At the rear of a jaw crusher, an upright web takes the thrust of the toggle that guides the jaw. Two level plates behind the web carry this thrust to the side walls. Design one plate to serve in both places.

- Side walls: 680 mm apart inside, ending 1670 mm behind the frame's front.
- Web: its rear face is 1411.2 mm behind the frame's front, and it must bear directly on the plates. Its top is level with the upper plate's, and its upper rear edge is bevelled by 18 mm for a flush weld.
- The plates' facing sides are 204 mm apart, centred 293 mm above the sole.
- An upright plate stands against their rear edges, level with the side walls' ends.
- Thrust: 512 kN rearward at every bite, shared about equally by the two plates and spread over the middle 380 mm.
- Everything lower than 150 mm above the sole is kept free for a return rod and its spring.
- No milling is possible inside the finished frame.
- Yearly need: 120.

Lying flat, each plate is a deep beam that meets the thrust edge-on. It fills the room from the web to the end of the side walls, 258.8 mm, and spans 680 between them.

Half the thrust is 256 kN. Counted as simply supported, a 31.75 mm plate then bends with 256 000 × (680 / 4 − 380 / 8) / (31.75 × 258.8² / 6) = 88 MPa. That comes back at every bite, and a stronger steel wouldn't help the welds against it. The web does: it is 76.2 mm thick and welded along the front edge, so it bends with the plates. One plate and its half of the web, less the jack screw's hole, have 165 000 000 mm⁴, and the rear edge lies 213 mm from their neutral axis. It sees 256 000 × 122.5 × 213 / 165 000 000 = 40 MPa, which the welds along it endure.

I use S355 for the overload. The toggle snaps at about 1500 kN, and at its slope of 30° it then pushes the web with 1300 kN. The plate alone would bear 88 × 1300 / 512 = 223 MPa. At this thickness S235 yields at 225 MPa, which leaves nothing in hand, and S355 at 345.

The plate is flame-cut, and its front edge is milled before it goes into the frame. A flame-cut edge would touch the web only at its high spots and leave the rest of the thrust to the welds. Milled and drawn tight, the edge takes it as pressure: 256 000 / (380 × 31.75) = 21 MPa on the lower plate. On the upper one the web's bevel leaves 13.75 mm in touch, so it is 256 000 / (380 × 13.75) = 49 MPa, still far below yield.

There are no holes, and the plate is symmetrical, so one piece serves above and below.

The part in OpenSCAD (millimetres):

```openscad
// Beam plate. Its front edge is milled, and drawn tight against the web for welding.
// Drawn about its middle, with its underside on z = 0; the front edge faces -y.

$fn = 96;

T32 = 31.75;
T76 = 76.2;
FRAME_L = 1670;
WALL_IN = 340;
BEAM_Y = 1335;
BEAM_WEB_T = T76;
BEAM_EDGE = BEAM_Y + BEAM_WEB_T;

length = 2 * WALL_IN;
width = FRAME_L - BEAM_EDGE;
thickness = T32;

translate([-length / 2, -width / 2, 0])
    cube([length, width, thickness]);
```
